Stacked sheets form the magnetic core of a small servo motor, and this is the sheet. 365,000 are needed a year. All radii are from the shaft axis.

- Rotor: eight poles, 29.4 mm across, up to 8000 rpm. Keep at least 0.4 mm clear of it.
- Winding: twelve coils, each wound on its own tooth by a needle. The needle needs a lane 1.3 mm wide into every slot after insulation.
- Housing: an aluminium bore of 62 mm H6 that must grip the stack and take its heat. It reaches 100 °C.
- Clocking: a 3 mm pin comes in through the housing, in line with the middle of one tooth, and ends at radius 30.2 mm.
- Peak torque on the whole stack: 1.5 N m.
- Sheets are bonded to each other before winding.

Eight poles at 8000 rpm reverse the field at 533 Hz, so thin sheet pays. M270-35A at 0.35 mm has about half the eddy loss of 0.5 mm sheet. The number wanted suits a progressive die, which stamps notch, slots, bore and outline in turn.

The bore is 30.4 mm, for 0.5 mm of clearance. The outside is 62.08 mm. The aluminium gains about 0.055 mm on the steel by 100 °C, so a sheet of nominal size is still gripped.

Twelve parallel teeth, 3.8 mm wide, end in shoes with 2 mm slot mouths for the needle. The ring behind the slots is at least 2.8 mm thick. With twelve teeth on eight poles its peak flux is about 0.58 of a tooth's, for which 2.2 mm would match the tooth.

The notch is 3.1 mm wide with its floor at 29.9 mm, so the pin clears it by 0.3 mm. It lies behind a tooth, where the steel is deepest.

The model, in CadQuery:

```python
"""Stator lamination."""

import math
import cadquery as cq

STATOR_D = 62
TEETH, STATOR_BORE, STATOR_SHRINK = 12, 30.4, 0.08  # the housing still grips the stack at 100 C
SHEET = 0.35
TOOTH_W, SHOE_AT, YOKE_AT, SLOT_MOUTH, SLOT_CORNER = 3.8, 16.4, 27.2, 2, 0.3
NOTCH_W, NOTCH_FLOOR = 3.1, 29.9  # behind the tooth that lies along -x
TOOTH_PITCH = 360 / TEETH
SLOT_SLOPE = math.tan(math.radians(TOOTH_PITCH / 2))


def slot_half_width(u, gap):
    """How far a tooth's share reaches to each side at u along it, less a gap to the middle of the slot."""
    return u * SLOT_SLOPE - gap / math.cos(math.radians(TOOTH_PITCH / 2))


def slot_corners():
    """The outline of a slot that lies along x, from inside the bore round to it again: x and y."""
    tip = SHOE_AT - 3
    side = [(tip, slot_half_width(tip, SLOT_MOUTH / 2)), (SHOE_AT, slot_half_width(SHOE_AT, SLOT_MOUTH / 2)), (SHOE_AT, TOOTH_W / 2), (YOKE_AT, TOOTH_W / 2)]
    c, s = math.cos(math.radians(TOOTH_PITCH / 2)), math.sin(math.radians(TOOTH_PITCH / 2))
    side = [(u * c + v * s, v * c - u * s) for u, v in side]
    return [*side, (math.hypot(YOKE_AT, slot_half_width(YOKE_AT, 0)), 0), *[(x, -y) for x, y in side[::-1]]]


def lamination_slots():
    """The twelve slots. The first tooth lies along x."""
    slot = (
        cq.Workplane("XY")
        .polyline(slot_corners())
        .close()
        .extrude(SHEET)
        .edges("|Z")
        .filter(lambda e: abs(e.Center().y) > SLOT_MOUTH)  # all but the mouth and the middle of the yoke side
        .fillet(SLOT_CORNER)
        .val()
    )
    return (
        cq.Workplane("XY")
        .polarArray(0, TOOTH_PITCH / 2, 360, TEETH)
        .eachpoint(lambda loc: slot.moved(loc))
    )


notch = (
    cq.Workplane("XY", origin=(-NOTCH_FLOOR - NOTCH_W / 2, 0, 0))
    .rect(NOTCH_W, NOTCH_W)
    .extrude(SHEET)
    .edges("|Z")
    .fillet(SLOT_CORNER)
)

lamination = (
    cq.Workplane("XY")
    .circle((STATOR_D + STATOR_SHRINK) / 2)
    .circle(STATOR_BORE / 2)
    .extrude(SHEET)
    .cut(lamination_slots())
    .cut(notch)
)

result = lamination
```
